- Throttles the air between an air spring and its feed tube. Slow filling must pass, but quick bouncing of the table must not pump air through the tube into a second spring on the same feed.
- Sits in a steel port socket. Datum: the socket's outer face, depths inward. The port is 8.6 mm in diameter down to a flat floor at 12.5 mm; from there an M5 thread runs through to the inner end at 20 mm.
- A tube fitting is later screwed 5 mm into the port. The restrictor goes in first, through the port, and must come out the same way.
- Nothing may project beyond 20 mm, since a plate is withdrawn closely past that end.
- The levelling valve upstream meters through a 0.5 mm jet, which should go on setting the filling rate. The tube's bore is 4 mm.
- Filtered dry air up to 0.7 MPa, both directions.
- 400 a year.

A slotted brass screw with a hole through it is all this needs. Free-cutting C360 suits small threads and fine drilling on a lathe, and dry air does not corrode it.

The jet is 0.8 mm. Its area is 2.6 times that of the valve's 0.5 mm jet, so the valve still governs filling. It is only 1/25 of the tube's bore, which chokes fast exchange between springs.

Drilling 0.8 mm through the full length would mean a hole 9 mm deep. A 2 mm hole comes 6.5 mm up from the threaded end instead, leaving about 2 mm for the fine drill.

The head is 7.5 mm in diameter, so it drops through the 8.6 mm port and seats on the floor round the M5 thread. At 3.5 mm high it stays 4 mm short of the fitting. A slot 1.5 mm wide and deep takes a screwdriver down the port. The 7 mm shank ends 0.5 mm inside the socket.

CAD program (build123d, mm):

```python
"""Feed restrictor. A slotted screw with a drilled jet.

Its origin is the head's underside, which seats 12.5 mm below the socket's outer face; +z points out of the port."""

from math import radians, tan
from build123d import *

RESTRICTOR_THREAD, RESTRICTOR_L, RESTRICTOR_HEAD_D, RESTRICTOR_HEAD = 5, 7, 7.5, 3.5
RESTRICTOR_BORE, RESTRICTOR_WAY, RESTRICTOR_WAY_L, RESTRICTOR_SLOT_W, RESTRICTOR_SLOT_H = 0.8, 2, 6.5, 1.5, 1.5
WELL_THREAD = 32
CAP_THREAD = 24
R18, R18_PITCH, R14, R14_PITCH = 9.73, 0.907, 13.16, 1.337  # taper pipe threads R 1/8 and R 1/4, ISO 7-1
PITCH = {3: 0.5, 4: 0.7, 5: 0.8, 6: 1, 8: 1.25, 10: 1.5, 12: 1.75, 16: 2, CAP_THREAD: 1, WELL_THREAD: 1.5, R18: R18_PITCH, R14: R14_PITCH}
RELIEF = {5: (3.7, 2), 6: (4.4, 2), 10: (7.7, 3), CAP_THREAD: (22.4, 2), WELL_THREAD: (29.7, 3)}  # diameter after DIN 76, and width
EDGE = 0.5
UP = (Align.CENTER, Align.CENTER, Align.MIN)
DOWN = (Align.CENTER, Align.CENTER, Align.MAX)


def drilled(d, depth):
    """A blind hole with the drill's point, down from the current locations."""
    Cylinder(d / 2, depth, align=DOWN, mode=Mode.SUBTRACT)
    with Locations((0, 0, -depth)):
        Cone(0, d / 2, d / 2 / tan(radians(59)), align=DOWN, mode=Mode.SUBTRACT)


def threaded(d, length):
    """A male thread, down from a shoulder at the current locations, with its relief and its lead."""
    (relief_d, relief_w), lead = RELIEF[d], 0.7 * PITCH[d]
    Cylinder(relief_d / 2, relief_w, align=DOWN)
    with Locations((0, 0, -relief_w)):
        Cylinder(d / 2, length - relief_w - lead, align=DOWN)
    with Locations((0, 0, -length)):
        Cone(d / 2 - lead, d / 2, lead, align=UP)


with BuildPart() as jet:
    Cylinder(RESTRICTOR_HEAD_D / 2, RESTRICTOR_HEAD, align=UP)
    chamfer(jet.edges().group_by(Axis.Z)[-1], EDGE)
    threaded(RESTRICTOR_THREAD, RESTRICTOR_L)
    with Locations((0, 0, RESTRICTOR_HEAD)):
        Box(2 * RESTRICTOR_HEAD_D, RESTRICTOR_SLOT_W, RESTRICTOR_SLOT_H, align=DOWN, mode=Mode.SUBTRACT)
    with Locations(Location((0, 0, -RESTRICTOR_L), (180, 0, 0))):
        drilled(RESTRICTOR_WAY, RESTRICTOR_WAY_L)
    Hole(RESTRICTOR_BORE / 2)

result = jet.part
```
